The lifting gear of a 600 kg rack-carrying robot is to be built on one base and lowered into the frame as a unit, 120 times a year. From the centre, x lengthwise and y across, M8 threads in the frame wait at (±60 and ±200, ±214); two screw housings (46 mm pilot, four M6 on a 66 mm circle) at (0, ±148) press down with 4.75 kN each at peak, and four guide housings (48 mm pilot, four M6 on 68 mm) at (−199, ±135) and (166, ±158) must stand parallel. A gearbox 62 mm across at (137, 0) hangs on M6 screws 26 mm fore and aft and 48 mm to each side and must shift 5 mm each way along x to tighten a belt, cables rise near the centre, at (−100, −172) and at (105, ±110), and M5 threads must hold the belt tensioner at (86, ±16), a sensor bracket at (−148, −147 and −123), a computer at (−227, −42) and (−93, 42), a board's tray at (−200 and −120, ±69), cable guides at (−52 and 206, ±68 and ±92), fuses at (−83, ±88 and ±132) and a standby battery at (50 and 114, 172).

The base bends across the robot. Each screw presses 66 mm inboard of the bolts: 4,750 × 66 = 313 N m. At y = 0, where two windows leave about 300 mm of width, a 15 mm plate sees 313,000 / (300 × 15² / 6) = 28 MPa, low for 6061-T6. Fifteen millimetres also give the M6 threads two and a half diameters.

Stiffness is the weaker point. With a mean width of 390 mm, the plate alone would lean at the screws by 313,000 × 148 / (69,000 × 390 × 15³ / 12) = 6 mrad at peak, and the guides with it, while the play of their posts takes up only 0.6 mrad. The platform's four 35 mm posts must therefore hold the guides parallel. That costs each post at most 313 / 2 = 157 N m, or 1.2 kN on each of its two bushes, 132 mm apart. On 35 × 30 mm this is 1.1 MPa, which a composite bush bears easily, but at a friction of 0.1 the eight bushes take about 0.95 kN of the lift's 9.5 kN.

The outline is 490 × 446 mm, laser-cut with pilot holes. Both sides are then faced, because the guides take their direction from this plate. The pilot seats are bored in the set-up of the top face, so their positions agree.

The gearbox has a 78 × 70 mm window. Its screws run in slots 18 mm long and 7 mm wide, which allow ±6 mm. A 110 mm square window in the middle and three smaller ones pass the cables. The M5 threads go straight into the plate.

CAD program (CadQuery, mm):

```python
"""Lift plate."""

import math
import cadquery as cq

SCREW_Y = 148
SCREWS = [(0, -SCREW_Y), (0, SCREW_Y)]
POSTS = [(-199, -135), (-199, 135), (166, -158), (166, 158)]
PAD_SCREWS = [(x, 214) for x in (-200, -60, 60, 200)]
LIFT_L, LIFT_W, LIFT_T = 490, 446, 15
BEARING_PILOT = 46
BEARING_PCD = 66
GUIDE_PILOT = 48
GUIDE_PCD = 68
TEETH = 40
BELT_PITCH = 5
BELT_TEETH = 180
GEARMOTOR_X = math.sqrt(((BELT_TEETH - TEETH) * BELT_PITCH / 2 - SCREW_Y) ** 2 - SCREW_Y**2)
SLIDE_SCREWS = [(x, y) for x in (-26, 26) for y in (-48, 48)]
TENSION_X = 86
TENSION_SCREW_Y = 16
SENSOR_X = -166
SENSOR_SCREWS = [(18, -12), (18, 12)]
CONTACTORS = [(90, 168), (90, -168)]
STANDBY_AT = (82, 172)
STANDBY_EARS = [(-32, 0), (32, 0)]
FUSE_X, POWER_LANE, FUSE_EARS = -105, 110, [(22, -22), (22, 22)]
FUSES = [(FUSE_X, POWER_LANE), (FUSE_X, -POWER_LANE)]  # main and charge
CONTROL_X = -160
COMPUTER_EARS = [(-67, -42), (67, 42)]
TRAY_SCREWS = [(x, y) for x in (-40, 40) for y in (-69, 69)]
CONTACTOR_POLE = 15
LANE_X = (-36, 222)
LANE_Y = 80
LANE_SCREWS = [(-16, -12), (-16, 12)]
CLEAR = {3: 3.4, 4: 4.5, 5: 5.5, 6: 6.6, 8: 9, 10: 11, 12: 13.5}


def polar(pcd, angles):
    return [(pcd / 2 * math.cos(math.radians(a)), pcd / 2 * math.sin(math.radians(a))) for a in angles]


def around(centre, points):
    return [(centre[0] + x, centre[1] + y) for x, y in points]


FOUR = (45, 135, 225, 315)


def holes(body, d, points):
    return body.faces(">Z").workplane(origin=(0, 0, 0)).pushPoints(points).hole(d)


def rounded_plate(length, width, centre=(0, 0)):
    return cq.Workplane("XY").center(*centre).rect(length, width).extrude(LIFT_T).edges("|Z").fillet(LIFT_R)


LIFT_WINDOWS = [((GEARMOTOR_X, 0), (78, 70)), ((0, 0), (110, 110)), ((-100, -172), (70, 40)), *[((CONTACTORS[0][0] + CONTACTOR_POLE, s * POWER_LANE), (40, 26)) for s in (-1, 1)]]
LIFT_M6 = [p for c in SCREWS for p in around(c, polar(BEARING_PCD, FOUR))] + [p for c in POSTS for p in around(c, polar(GUIDE_PCD, FOUR))]
LANE_GUIDES = [(x, s * LANE_Y) for x in LANE_X for s in (-1, 1)]
LIFT_M5 = [(TENSION_X, -TENSION_SCREW_Y), (TENSION_X, TENSION_SCREW_Y), *around((SENSOR_X, POSTS[0][1]), SENSOR_SCREWS), *around((CONTROL_X, 0), COMPUTER_EARS + TRAY_SCREWS),
           *[p for c in LANE_GUIDES for p in around(c, LANE_SCREWS)]]
FUSE_SCREWS, STANDBY_SCREWS = [p for c in FUSES for p in around(c, FUSE_EARS)], around(STANDBY_AT, STANDBY_EARS)
EAR_SCREWS = FUSE_SCREWS + STANDBY_SCREWS
LIFT_BOLTS = [(x, s * y) for s in (-1, 1) for x, y in PAD_SCREWS]
LIFT_R, SLOT = 8, (18, 7)

plate = rounded_plate(LIFT_L, LIFT_W)
for centre, size in LIFT_WINDOWS:
    plate = plate.cut(rounded_plate(*size, centre))
slots = cq.Workplane("XY").pushPoints(around((GEARMOTOR_X, 0), SLIDE_SCREWS)).slot2D(*SLOT).extrude(LIFT_T)
plate = plate.cut(slots)  # the gearmotor slides to tighten the belt
plate = holes(plate, BEARING_PILOT, SCREWS)
plate = holes(plate, GUIDE_PILOT, POSTS)
plate = holes(plate, CLEAR[8], LIFT_BOLTS)
plate = holes(plate, 6, LIFT_M6)
plate = holes(plate, 5, LIFT_M5 + EAR_SCREWS)

result = plate
```
